Join a pallet fork to a robot's ball-lock receiver. Datum: the receiver's face and axis.

The fork's tongue is 78 mm wide and 20 thick. Its top lies 9 mm below the axis, its end 12.2 mm from the face, and the wider fork body starts at 34.2 mm. Four M8 bolts rise through it at 23.2 mm, 13.5 and 29.5 to each side, and reach 10 mm above it. Two 5 mm dowels stand 8 mm proud at 29.2 mm, 21.5 to each side. Air comes in through the spigot's bolt and passes down into the tongue at 24.7 mm.

On the face sit a spigot (14 mm pilot 4.85 mm in, with 1.15 mm under it for an O-ring; M8 bolt 17.5 mm in) and, 40.5 mm to each side, a 10 mm pin (M5 screw 13 mm in).

The load bends the face with 71 N m; prying should stay near half the receiver's 7 kN pull. Room above the axis: 31 mm. Yearly need: 200.

Prying sets the height. A face 43 mm high, with a 0.6 mm chamfer, gives a lever of 20.9 mm, and 71 N m then pries with 3.4 kN, half the receiver's pull. The width of 106 mm leaves metal outside the pins.

I mill it from 6061-T6 bar and anodise it. The underside has a recess for the tongue, with 0.2 mm of room at its end and sides, so the dowels alone place it. Behind the recess stands a heel 12 mm thick, with a 1 mm radius at its root.

All five M8 holes are sized for wire thread inserts, because bare aluminium threads would suffer from repeated tightening. The spigot's bolt hole runs on until it meets the 3 mm air hole from below, so no cross-drilling has to be plugged. The front and the shoulders slope at 30 degrees, which takes off metal that carries little.

The part in FreeCAD (millimetres):

```python
"""Coupling block.

The origin lies under the pallet's centre, level with the fork's underside; +x runs to the robot and +z up.
The receiver's face is at x = 176.7 and its axis at y = 0, z = 29.
"""

import FreeCAD as App
import Part
from FreeCAD import Vector
from math import hypot, radians, tan

lead = 0.5
ream_stock, ream_runout = 0.2, 0.6  # a blind reamed hole's pilot is so much narrower and deeper
tap_lead, tap_room = 3, 1.6  # pitches: a blind tap goes so far past the last full turn, and its core hole so far past the tap
coarse_pitch = {4: 0.7, 5: 0.8, 8: 1.25}
fork_t = 20
rear_x = 142.5
tongue_w = 78
tongue_l = 22
air_x = 152
air_d = 3
joint_gap = 0.2
block_l, block_w, block_h, block_flat_w = 34, 106, 43, 59
block_angle, block_slope_l, block_chamfer, face_chamfer = 30, 23.5, 4.5, 0.6
block_x = rear_x + joint_gap
face_x = block_x + block_l
axis_z = 29  # height of the spigot's axis; the block's section is centred on it
recess_r, recess_mouth_r, recess_root_r = 5.5, 5, 1  # the recess for the tongue
bolt_x, bolt_ys = 153.5, (29.5, 13.5)
dowel_d = 5
dowel_x = 147.5
dowel_y = 21.5
dowel_in_block = 9
insert_d, insert_pitch, insert_l, insert_sunk = 9.62, 1.25, 12, 0.5  # DIN 8140 wire insert M8
pilot_d = 14
pilot_depth = 6
pin_y, pin_out = 40.5, 12
pin_d = 10
pin_seat_depth = 5
pin_screw_d, pin_screw_l = 5, 25  # the screw's length
sides = (-1, 1)  # left, right
tongue_x = rear_x + tongue_l
bolts = [(bolt_x, side * y) for y in bolt_ys for side in sides]
dowels = [(dowel_x, side * dowel_y) for side in sides]
block_top = axis_z + block_h / 2
block_end_h = block_h - (block_w - block_flat_w) * tan(radians(block_angle))
insert_thread_depth = insert_sunk + insert_l + tap_lead * insert_pitch
pin_thread_depth = pin_screw_l - pin_out - pin_seat_depth + tap_lead * coarse_pitch[pin_screw_d]
spigot_hole_depth = face_x - air_x + air_d


def prism(points, along):
    return Part.Face(Part.makePolygon(points + points[:1])).extrude(along)


def corners(solid, x, y):
    """The solid's upright edges at (x, y) and (x, -y)."""
    return [e for e in solid.Edges
            if hypot(e.CenterOfMass.x - x, abs(e.CenterOfMass.y) - abs(y)) < 0.01]


def both_halves(half):
    return half + [(x, -y) for x, y in reversed(half)]


def core_depth(thread_depth, pitch):
    """A blind thread's core hole runs on past it."""
    return thread_depth + tap_room * pitch


def drill(at, down, d, depth, mouth=0.0, angle=90):
    """The cutters for a hole from a point, with a lead-in so wide at its mouth."""
    cutters = [Part.makeCylinder(d / 2, depth, at, down)]
    if mouth:
        cutters.append(Part.makeCone(d / 2 + mouth, d / 2, mouth / tan(radians(angle / 2)), at, down))
    return cutters


def ream(at, down, d, depth):
    return drill(at, down, d, depth, lead) + drill(at, down, d - ream_stock, depth + ream_runout)


def tap(at, down, d, pitch, depth, mouth=0.0):
    return drill(at, down, d, depth, mouth) + drill(at, down, round(d - pitch, 1), core_depth(depth, pitch))


def block_section():
    """Seen along the coupling's axis, about that axis."""
    return both_halves([(block_w / 2, block_end_h / 2), (block_flat_w / 2, block_h / 2),
                        (-block_flat_w / 2, block_h / 2), (-block_w / 2, block_end_h / 2)])


def tongue_room():
    """The room for the fork's tongue; it runs out through the block's front."""
    end, half = tongue_x + joint_gap, tongue_w / 2 + joint_gap
    wing = half + recess_mouth_r + 1
    plan = both_halves([(end, half), (block_x, half), (block_x, wing), (block_x - tongue_l, wing)])
    room = prism([Vector(x, y, 0) for x, y in plan], Vector(0, 0, fork_t))
    room = room.makeFillet(recess_r, corners(room, end, half))
    room = room.makeFillet(recess_mouth_r, corners(room, block_x, half))
    root = [e for e in room.Edges
            if e.BoundBox.ZMin > fork_t - 0.001 and e.CenterOfMass.x > block_x - 0.001]
    return room.makeFillet(recess_root_r, root)


block = prism([Vector(face_x, y, axis_z + z) for y, z in block_section()], Vector(-block_l, 0, 0))
block = block.makeChamfer(face_chamfer, [e for e in block.Edges if e.BoundBox.XMin > face_x - 0.001])

# Front slope and front corners
slope = [Vector(block_x + block_slope_l, -block_w, block_top),
         Vector(block_x, -block_w, block_top),
         Vector(block_x, -block_w, block_top - block_slope_l * tan(radians(block_angle)))]
block = block.cut(prism(slope, Vector(0, 2 * block_w, 0)))
for side in sides:
    y = side * block_w / 2
    corner = [Vector(block_x + block_chamfer, y, 0), Vector(block_x, y + block_chamfer, 0),
              Vector(block_x - block_chamfer, y, 0), Vector(block_x, y - block_chamfer, 0)]
    block = block.cut(prism(corner, Vector(0, 0, block_top)))

# Recess for the tongue, with threads for the inserts and holes for the dowels and the air
block = block.cut(tongue_room())
up = Vector(0, 0, 1)
holes = []
for x, y in bolts:
    holes += tap(Vector(x, y, fork_t), up, insert_d, insert_pitch, insert_thread_depth, lead)
for x, y in dowels:
    holes += ream(Vector(x, y, fork_t), up, dowel_d, dowel_in_block)
holes += drill(Vector(air_x, 0, fork_t), up, air_d, axis_z - fork_t)

# Coupling face: seats of the spigot and the side pins
inward = Vector(-1, 0, 0)
spigot = Vector(face_x, 0, axis_z)
holes += drill(spigot, inward, pilot_d, pilot_depth, lead)
holes += drill(spigot, inward, insert_d, pilot_depth + insert_thread_depth)
holes += drill(spigot, inward, round(insert_d - insert_pitch, 1), spigot_hole_depth)
for side in sides:
    pin = Vector(face_x, side * pin_y, axis_z)
    holes += drill(pin, inward, pin_d, pin_seat_depth, lead)
    holes += tap(pin, inward, pin_screw_d, coarse_pitch[pin_screw_d], pin_seat_depth + pin_thread_depth)

for hole in holes:
    block = block.cut(hole)

result = block.removeSplitter()
Part.show(result)
```
